People push and steer our robot cart by a rail that runs right round it at 826 mm height. It comes in two equal halves, left and right; you're designing the half, 400 a year.

The cart's body is 360 mm wide. At front and rear, spacers 16 mm across stand ready, their outer faces 664 mm apart. Each half is held by two M6 screws per end, at 45 and 115 mm from the cart's centre line. The halves meet on that line. Over its length the rail should stay within the 700 mm plinth below, and a hand must fit between it and the cart's sides. Someone may lean on it with 500 N, straight down, anywhere.

Leaning at mid-side is the worst case for the bar: the side spans 672 mm between its ends, so 500 × 672 / 4 = 84 N m. A flat bar set on edge resists that well for its weight. At 8 x 35 mm, with its edges rounded, its section modulus is 1,600 mm³ and the stress 53 N/mm², well within 6063-T6.

The bar is bent to a U, 680 mm long outside, with an inner radius of 42 mm. Its ends bear on the spacers. The long side runs 34 mm clear of the cart, enough for fingers. Each leg stops 0.25 mm short of the centre line, so the two halves don't fight each other.

The M6 holes are countersunk, which leaves nothing standing out to catch clothes. The long edges are rounded to 1.5 mm for the hand.

CAD program (build123d, mm):

```python
"""Rail."""

from collections import namedtuple
from functools import cache
from build123d import *

RAIL = (444, 680, 50)
RAIL_BAR = (8, 35)
RAIL_EDGE = 1.5
RAIL_SCREWS_X = (45, 115)
CLEARANCE = {2.5: 2.9, 3: 3.4, 4: 4.5, 5: 5.5, 6: 6.6, 8: 9}
Holes = namedtuple("Holes", "at along d depth blind pitch reamed sink", defaults=(False, 0, False, None))


def countersunk(at, along, size, depth):
    return Holes(at, along, CLEARANCE[size], depth, sink=(round(2.24 * size, 2), 0))


def drilled(holes):
    """The drill that starts these holes, and how deep it goes at full size."""
    d = round((holes.d - holes.pitch - 0.2 * holes.reamed) * 20) / 20
    return d, holes.depth + holes.blind * (1.7 * holes.pitch + 0.6 * holes.reamed)


def drill(*sets):
    """Cuts sets of holes from the part being built; blind ones end in the drill's point."""
    for holes in sets:
        d, depth = drilled(holes)
        r, mouth = holes.d / 2, [(holes.d / 2, -1)]
        if holes.sink:
            wide, deep = holes.sink[0] / 2, holes.sink[1]
            mouth = [(wide, -1), (wide, deep), (r, deep or wide - r)]
        end = [(d / 2, holes.depth), (d / 2, depth), (0, depth + 0.3 * d)] if holes.blind else [(0, holes.depth)]
        line = list(dict.fromkeys([(0, -1), *mouth, (r, holes.depth), *end]))
        cutter = Solid.revolve(Face(Wire.make_polygon([(x, 0, z) for x, z in line])), 360, Axis.Z)
        add([cutter.moved(Plane(at, z_dir=holes.along).location) for at in holes.at], mode=Mode.SUBTRACT)


def channel(width, legs, thick, radius, plane=Plane.XY):
    """The section of a U bent from sheet: its back's outside on the plane's x axis, its legs toward +y."""
    with BuildSketch(plane) as sketch:
        with Locations((0, legs)):
            RectangleRounded(width, 2 * legs, radius + thick)
            RectangleRounded(width - 2 * thick, 2 * (legs - thick), radius, mode=Mode.SUBTRACT)
            Rectangle(2 * width, 2 * legs, align=(Align.CENTER, Align.MIN), mode=Mode.SUBTRACT)
    return sketch.sketch


def rail_holes():
    return [countersunk([(side * RAIL[1] / 2, RAIL[0] / 2 - x, 0) for x in RAIL_SCREWS_X], (-side, 0, 0), 6, RAIL_BAR[0]) for side in (-1, 1)]


@cache
def make_rail():
    """One side of the rail, with half of each end. y = 0 is the long side's outer face, and the cart's centre line lies at y = 222; z = 0 is the bar's mid-height, 826 above the floor."""
    wide, long, corner = RAIL
    with BuildPart() as rail:
        extrude(channel(long, wide / 2 - 0.25, RAIL_BAR[0], corner - RAIL_BAR[0]), RAIL_BAR[1] / 2, both=True)
        fillet([e for e in rail.edges() if abs(e.center().Z) > 1 and e.length > 2 * RAIL_BAR[0]], RAIL_EDGE)
        drill(*rail_holes())
    return rail.part


result = make_rail()
```
